Design the piece that carries the samples in a 15,000 rpm centrifuge rotor, 1,000 a year. Heights are from its base.

It takes 24 microtubes (10.8 mm body, 13 mm collar, 40 mm long) leaning 45 degrees, tips outward, their axes crossing radius 57 at height 35. Each pulls outward with up to 790 N.

A hub enters from below: 33.035 mm register up to 27.6, 68 mm flange at 18, four M3 screws on a 57 mm circle, midway between tubes, reaching 27, set in thread lock that also seals their holes.

The lid's skirt, 137 mm inside, ends at 36.5 in a cone 30 degrees from the axis, 142.15 mm across there, and squeezes a 138 x 2 O-ring by 0.35. A 40 mm knob stem reaches 29.4; its recessed face at 29.7 squeezes a 33 x 2.5 O-ring by 0.4.

Stay light, within 200 mm diameter and under a third of yield.

Spin stress and low weight point to 7075-T6, turned from sawn bar, with the bores drilled and reamed afterwards and the whole hard anodised.

The outer cone and the hollow underside follow the 45 degree bores, leaving 2.7 to 2.9 mm of metal on either side of them, and 2.1 mm at the rim seal's channel. The hollow saves about 0.7 kg. A continuous rim outside the bores carries the tubes' pull as hoop stress.

Bores are cut 11.1 mm, so that 11.0 stays clear inside the hard layer, and end in a drill's cone that the tube's tip reaches as its collar seats. The bowl's 45 degree wall supports the collars.

The web is 10 mm thick, which gives the screws 9 mm of thread. The 33 mm bore grips the hub only above height 22 and is relieved to 33.5 below.

Both O-rings lie against an outer wall, where spin pushes them. The lid's cone seats inside a lip, so spin presses it against its seat.

CAD program (build123d, mm):

```python
"""Body."""

from math import hypot, radians, tan
from build123d import *

BODY_D, EDGE_R, NECK_R = 180, 8, 4
LEDGE_D, LEDGE_Z, LEDGE_R, NECK_Z = 146, 37.5, 0.8, 31
RIM_D, RIM_Z, FLOOR_Z, FLOOR_R = 136, 40, 28, 2
STEP_D, STEP_Z, BREAK = 47, 29, 0.4
WEB_Z, FOOT_D, WEB_R = 18, 160, 8  # hollow underside
REGISTER_D, REGISTER_Z, RELIEVED_D = 33, 22, 33.5  # the bore is small, to keep its stress from the screw holes, and grips in its upper half, which grows least
SCREWS, SCREW_D, SCREW_CIRCLE, SCREW_START = 4, 3, 57, 52.5
SEAT_Z, SEAT_ANGLE = 36.2, 30  # the lid's cone lies inside the ledge's lip, so spin spreads it into its seat
RIM_SEAL_D, RIM_CORD, RIM_SQUEEZE = 138, 2, 0.35
HUB_SEAL_D = 33
HUB_CORD = 2.5
GLAND_Z = 27.6
SEAL_GRIP = 0.2
PLACES, LEAN, MOUTH_R, MOUTH_Z = 24, 45, 57, 35
BORE_D, LEAD_IN_D = 11.1, 12.4  # the collar bears on the bowl's wall, round the lead-in
BORE_DEPTH, BORE_CONE = 39.8, 118
COLLAR_D = 13
SKIRT_GAP = 0.3
SLOPE, SEAT_SLOPE = tan(radians(LEAN)), tan(radians(SEAT_ANGLE))
BORE_POINT = 1 / tan(radians(BORE_CONE / 2)) / 2
BOWL_R = hypot(MOUTH_R, COLLAR_D / 2)  # at the mouths' height, where the collars touch it
CHANNEL_D = RIM_SEAL_D + 2 * RIM_CORD - SEAL_GRIP
SKIRT_Z = SEAT_Z + SKIRT_GAP
CHANNEL_Z = SKIRT_Z - RIM_CORD + RIM_SQUEEZE
GLAND_D = HUB_SEAL_D + 2 * HUB_CORD - SEAL_GRIP


def on_bowl(z):
    return BOWL_R + (z - MOUTH_Z) / SLOPE, z


def on_seat(z):
    return CHANNEL_D / 2 + (z - SEAT_Z) * SEAT_SLOPE, z


BODY_RIM = [(RIM_D / 2, RIM_Z, -BREAK), (RIM_D / 2, LEDGE_Z), (LEDGE_D / 2, LEDGE_Z, LEDGE_R), (LEDGE_D / 2, NECK_Z, NECK_R),
            (BODY_D / 2, NECK_Z - (BODY_D - LEDGE_D) / 2 / SLOPE, EDGE_R)]
BODY_EDGE = [(BODY_D / 2, 0, EDGE_R)]
BODY_HOLLOW = [(FOOT_D / 2, 0, 2), (FOOT_D / 2 - WEB_Z * SLOPE, WEB_Z, WEB_R), (RELIEVED_D / 2, WEB_Z, -0.6),
               (RELIEVED_D / 2, REGISTER_Z - 1), (REGISTER_D / 2, REGISTER_Z)]
BODY_BOWL = [(*on_bowl(RIM_Z), 1), (*on_bowl(FLOOR_Z), FLOOR_R), (STEP_D / 2 + STEP_Z - FLOOR_Z, FLOOR_Z, FLOOR_R), (STEP_D / 2, STEP_Z)]
BODY_GLAND = [(GLAND_D / 2, STEP_Z, -0.1), (GLAND_D / 2, GLAND_Z), (REGISTER_D / 2, GLAND_Z)]
BODY_CHANNEL = [(RIM_D / 2, LEDGE_Z), (RIM_D / 2, CHANNEL_Z), (CHANNEL_D / 2, CHANNEL_Z), on_seat(SEAT_Z), on_seat(LEDGE_Z)]
TUBE_BORE = [(0, -BORE_DEPTH), (BORE_D / 2, BORE_POINT * BORE_D - BORE_DEPTH), (BORE_D / 2, (BORE_D - LEAD_IN_D) / 2), (LEAD_IN_D / 2, 0), (0, 0)]
TUBE_PLACES = [Rot(Z=360 / PLACES * k) * Pos(MOUTH_R, 0, MOUTH_Z) * Rot(Y=-LEAN) for k in range(PLACES)]
SCREW_PLACES = PolarLocations(SCREW_CIRCLE / 2, SCREWS, SCREW_START).locations


def half_section(corners):
    """The sketch that a turned piece is revolved from."""
    with BuildSketch() as section:
        Polygon(*[corner[:2] for corner in corners], align=None)
        for r, z, size in (corner for corner in corners if len(corner) == 3):
            vertex = section.vertices().sort_by_distance((r, z, 0))[0]
            if size > 0:
                fillet(vertex, size)
            else:
                chamfer(vertex, -size)
    return Plane.XZ * section.face()


with BuildPart() as bore:
    revolve(half_section(TUBE_BORE))
with BuildPart() as body:
    revolve(half_section(BODY_RIM + BODY_EDGE + BODY_HOLLOW + (BODY_BOWL + BODY_GLAND)[::-1]))
    revolve(half_section(BODY_CHANNEL), mode=Mode.SUBTRACT)
    with Locations(SCREW_PLACES):
        Hole(SCREW_D / 2)
    with Locations(TUBE_PLACES):
        add(bore.part, mode=Mode.SUBTRACT)

result = body.part
```
